A circuit board carrying up to 60 V sits 4 mm above an aluminium sheet. We need something on the sheet that stops solder points and loose parts from touching it, and leaves at least 3.5 mm of the gap free.

Sizes in mm, x from the card's middle, y back from its face. The sheet is 309 wide and ends at y 224, with 3 mm corner radii. In front it starts at y 1.2, but it is notched for a recess in the card's face: between x -83 and 106 it starts at y 37.7, and the notch's sides slope out at 15° to x -93 and 116. The board's front edge lies at y 2.3, and at y 47 behind the recess, with LEDs soldered under it. Posts 4.2 in diameter rise from it at (-145.2, 108), (-54, 136), (68.3, 136), (-147.3, 212.7), (-19.5, 218), (148.4, 218), (-42.3, 98.3), (-65.1, 88), (-9, 88.8), (2.1, 88), (95.2, 88) and (105.5, 58.2). Metal feet rest on the sheet as far back as y 10.8 near both ends, from x ±117.5 outward, and four lugs 6.6 wide, centred on x -43.7, 4.5, 53 and 98.6, as far as y 46.3. The lugs slide in over the sheet from the front, heading 12° to the left. The sheet has a window of 17.5 × 8, centred on (-132.25, 210.5), which must stay open. Yearly need: 3,000.

A film does this job without using up the gap. Flame-retardant polycarbonate, 0.25 mm thick, leaves 3.75 mm free. It is die-cut and stuck to the sheet, so it needs no fixings of its own.

At the sides and rear the film runs to the sheet's edges, so no bare border is left under the board. In front it starts at y 13, which clears the metal feet by 2.2 mm. In the middle it starts at y 38.7, and its sloping edges likewise lie 1 mm inside the sheet's. Each lug has a notch back to y 47, 0.7 mm behind it. Feet and lugs therefore sit directly on the sheet.

A plainer film that stays behind all feet and lugs would leave up to 10.7 mm of bare sheet under the board's front edge, where a loose part can short the LEDs' solder points to it. The notches clear each lug by 1 mm on the left and 3 mm on the right, as the lug shifts 1.6 mm to the left while it slides in. On the left the film also reaches forward to y 2.2 between the slope and x -116, 1.5 mm short of the foot. Only a rim round the feet and lugs, and 1 mm along the sheet's front edges, stays bare. Beside the right foot that rim is a wedge up to 3.8 mm wide, too narrow for a tongue of film.

The twelve holes are 5.2 mm in diameter. That gives 0.5 mm all round each post, enough to lay the film by hand without it riding up. The window repeats the one in the sheet.

The part in FreeCAD (millimetres):

```python
"""Insulator."""

from math import radians, tan

import FreeCAD as App
import Part
from FreeCAD import Vector

CARRIER_W = 309
CARRIER_BACK = 224
FILM_T = 0.25
M3_SCREWS = [(-145.2, 108), (-54, 136), (68.3, 136)]
M2_SCREWS = [(-147.3, 212.7), (-19.5, 218), (148.4, 218)]
FUSES, FUSE_WINDOW = [(-136.5, 210.5), (-128, 210.5)], (9, 8)  # under the board, over a window in carrier and film
RECESS_X, RECESS_W, RECESS_D, SLOPE = 11.5, 188, 36.5, 15
SLOPE_EDGE = 2.3  # the film's edge behind the recess's wall, 1 inside the sheet's
LUGS, LUG_W = (-43.7, 4.5, 53, 98.6), 6.6  # middles and width of the lugs that lie on the sheet
SMOOTH_SCREWS = [(-42.3, 98.3), (-65.1, 88), (-9, 88.8)]
CROSSCUT_SCREWS = [(2.1, 88), (95.2, 88), (105.5, 58.2)]
SPACERS = SMOOTH_SCREWS + CROSSCUT_SCREWS


def slope(side, y, behind=0):
    """The point at y on the recess's left (-1) or right (1) wall, or some way behind it."""
    return RECESS_X + side * (RECESS_W / 2 + (RECESS_D - y) * tan(radians(SLOPE)) + behind), y


def upright_edges(shape):
    return [e for e in shape.Edges if e.BoundBox.ZLength > FILM_T / 2]


def rounded_window(x, y, width, depth, radius):
    """A window as thick as the film, centred on x, y."""
    box = Part.makeBox(width, depth, FILM_T, Vector(x - width / 2, y - depth / 2, 0))
    return box.makeFillet(radius, upright_edges(box))


def fuse_window():
    return rounded_window(
        (FUSES[0][0] + FUSES[1][0]) / 2,
        FUSES[0][1],
        FUSES[1][0] - FUSES[0][0] + FUSE_WINDOW[0],
        FUSE_WINDOW[1],
        1.5,
    )


def lug_notches():
    """Room for the lugs, with 1 on their left and 3 on their right, as they slide in at a slant."""
    return [rounded_window(x + 1, 42, LUG_W + 4, 10, 1) for x in LUGS]


def half(s):
    x = s * CARRIER_W / 2
    front = [slope(s, 13, SLOPE_EDGE)]
    if s < 0:  # a tongue reaches forward beside the left foot
        front = [slope(s, 2.2, SLOPE_EDGE), (-116, 2.2), (-116, 13)]
    return [slope(s, 38.7, SLOPE_EDGE), *front, (x, 13), (x, CARRIER_BACK)]


outline = [Vector(x, y, 0) for x, y in half(1) + half(-1)[::-1]]
film = Part.Face(Part.makePolygon(outline + outline[:1])).extrude(Vector(0, 0, FILM_T))
film = film.makeFillet(2, [e for e in upright_edges(film) if e.CenterOfMass.y < CARRIER_BACK - 1])
film = film.makeFillet(3, [e for e in upright_edges(film) if e.CenterOfMass.y > CARRIER_BACK - 1])

holes = [Part.makeCylinder(2.6, FILM_T, Vector(x, y, 0)) for x, y in M3_SCREWS + M2_SCREWS + SPACERS]
film = film.cut(holes + [fuse_window()] + lug_notches())

result = film
Part.show(result)
```
